This is the shaft of a small motor. It carries the magnet and drives a nut. Distances run from the mouth of the blind tip bearing toward the motor.

- **Tip bearing:** 2.0 mm bore. Its floor is a cone, 15° off flat, with the apex at -1.54 mm.
- **Nut:** M3 × 0.5, right hand, 2.5 mm bore, travelling from 1.0 to 42.7 mm. The shaft enters it tip first.
- **Frame wall:** 4 mm hole, 44.7 to 45.95 mm.
- **Magnet:** 2.5 mm square-edged bore, 47.05 to 54.65 mm.
- **Rear bush:** 2.0 mm bore, 55.25 to 56.75 mm. Leave 0.2 mm of float before it.
- **Spring:** presses the rear end, at 57.2 mm, toward the tip with 3.7 N.

The nut adds up to 2.9 N either way, at 20 turns a second. Greased, indoors and dry, 0 to 55 °C. 200,000 a year.

Strength doesn't size this shaft. The tip journal is the thinnest section, 1.86 mm across, so spring and nut together give (3.7 + 2.9) / 2.72 mm² = 2.4 MPa. The mating parts set the diameters.

At 200,000 a year, it is headed from 2.6 mm wire, its ends are turned and the thread is rolled. Stainless 304 takes the heading; free-cutting 303 tends to split.

- **Magnet shoulder:** plain wire would leave a 0.05 mm step against the 2.5 mm bore. Upset to 2.9 mm, the step is 0.2 mm. The 2.47 mm seat leaves 0.015 mm a side for glue.
- **Tip:** the 1.86 mm journal passes through the nut. Its 1 mm dome touches the cone 1 × sin 15° = 0.26 mm from the axis, so thrust costs little torque. The thread's end stays 0.2 mm clear of the bearing.
- **Rear:** a 1.96 mm journal has 0.04 mm of play. Its shoulder stops 0.2 mm short of the bush, which sets the float.

The part in build123d (millimetres):

```python
"""Lead screw. Z runs from the tip's end toward the motor; the mouth of the tip bearing, the brief's zero, is at Z = 1.5.

SCREW_X, MAGNET_X, SEAM_X and COVER_X run from the frame's outer face at the tip, 2.05 before that mouth.
"""

from math import radians, sqrt, tan
from build123d import *

LENGTH = 48
SCREW_D, PITCH, THREAD_DEPTH, ROOT_FLAT = 2.9, 0.5, 0.27, 0.12
SCREW_X, SCREW_L, THREAD_Z, THREAD_END, ROLLING_D = 0.55, 58.7, 1, 47, 2.6
TIP_D, TIP_L, TIP_DOME_R, TAIL_D, TAIL_DOME_R, TAIL_CHAMFER = 1.86, 1.7, 1, 1.96, 2, 0.25
END_FLOAT = 0.2
BUSH_FLANGE_T = 0.5
CAN_L = 4.9
MAGNET_X = 49.1
MAGNET_SEAT_D = 2.47
SEAM_X = LENGTH + CAN_L
COVER_X = SEAM_X + CAN_L
SHOULDER_Z = MAGNET_X - SCREW_X
TAIL_Z = COVER_X - BUSH_FLANGE_T - END_FLOAT - SCREW_X


def thread_groove(root, mouth, flat):
    """One turn of a 60 degree groove between two radii."""
    flank = flat / 2 + abs(mouth - root) * tan(radians(30))
    with BuildPart() as groove:
        with BuildLine():
            Helix(PITCH, PITCH, root)
        with BuildSketch(Plane.XZ):
            Polygon((root, -flat / 2), (mouth, -flank), (mouth, flank), (root, flat / 2), align=None)
        sweep(is_frenet=True)
    return groove.part


def dome_height(d, radius):
    return radius - sqrt(radius ** 2 - d ** 2 / 4)


rolled = True

r, crown = SCREW_D / 2, TAIL_D - 2 * TAIL_CHAMFER
groove = thread_groove(r - THREAD_DEPTH, r + 0.02, ROOT_FLAT)
with BuildPart() as screw:
    with BuildSketch(Plane.XZ):
        with BuildLine():  # the magnet's seat and shoulder, and journals with domed pivot ends
            tip = TangentArc((0, 0), (TIP_D / 2, dome_height(TIP_D, TIP_DOME_R)), tangent=(1, 0))
            tail = TangentArc((0, SCREW_L), (crown / 2, SCREW_L - dome_height(crown, TAIL_DOME_R)), tangent=(1, 0))
            Polyline(tip @ 1, (TIP_D / 2, TIP_L), (r, TIP_L), (r, SHOULDER_Z), (MAGNET_SEAT_D / 2, SHOULDER_Z),
                     (MAGNET_SEAT_D / 2, TAIL_Z), (TAIL_D / 2, TAIL_Z), tail @ 1 + (TAIL_CHAMFER, -TAIL_CHAMFER), tail @ 1)
            Line(tail @ 0, tip @ 0)
        make_face()
    revolve(axis=Axis.Z)
    if rolled:
        with Locations([(0, 0, THREAD_Z + turn * PITCH) for turn in range(round((THREAD_END - THREAD_Z) / PITCH))]):
            add(groove, mode=Mode.SUBTRACT)
    else:
        with BuildSketch():
            Circle(SCREW_D)
            Circle(ROLLING_D / 2, mode=Mode.SUBTRACT)
        extrude(amount=THREAD_END, mode=Mode.SUBTRACT)

result = screw.part
```
